An aluminium piston of 15.7 mm runs in a hard-anodised 16 mm bore and must never touch it. A separate ring on its hub keeps it clear.

- The hub is 8.97 mm in diameter and 2.6 mm long, between a shoulder of 9.9 mm below and a 12 mm washer above.
- The ring must stay free on the hub; the washer's blows must not pass through it.
- It slides 9.55 mm each way, four cycles a second, for 10 million cycles, with grease from assembly only.
- Temperature is 5 to 60 °C. It must not jam when hot.
- The jaws' side thrust is taken elsewhere.
- 5,000 a year.

Acetal slides well on anodised aluminium with little grease, but it grows with heat, and that sets the outside. From 20 to 60 °C the ring gains about 110e-6 x 40 x 15.92 = 0.07 mm. At 15.92 mm it has 0.08 mm of play cold; hot, about 0.02 mm is left, as the bore grows a little too.

The bore is 9 mm, 0.03 over the hub. Both plays together let the piston move 0.055 mm off centre, against its own gap of 0.15 mm, so metal stays off metal.

The height is 2.5 mm, which leaves 0.1 mm under the washer. The outer edges are chamfered 0.3 mm to ride over the grease, and so is the bore's lower edge, toward the shoulder.

I turn and bore it in one chucking, so that outside and bore run true. A mould would hold these few hundredths less surely, and 5,000 a year don't call for one.

The part in CadQuery (millimetres):

```python
"""Guide ring."""

import cadquery as cq

GUIDE_D, GUIDE_BORE, GUIDE_H, GUIDE_EDGE = 15.92, 9, 2.5, 0.3

result = (
    cq.Workplane("XY")
    .circle(GUIDE_D / 2)
    .extrude(GUIDE_H)
    .edges("%CIRCLE")
    .chamfer(GUIDE_EDGE)
    .faces("<Z")
    .workplane()
    .cskHole(GUIDE_BORE, GUIDE_BORE + 2 * GUIDE_EDGE, 90)
)
```
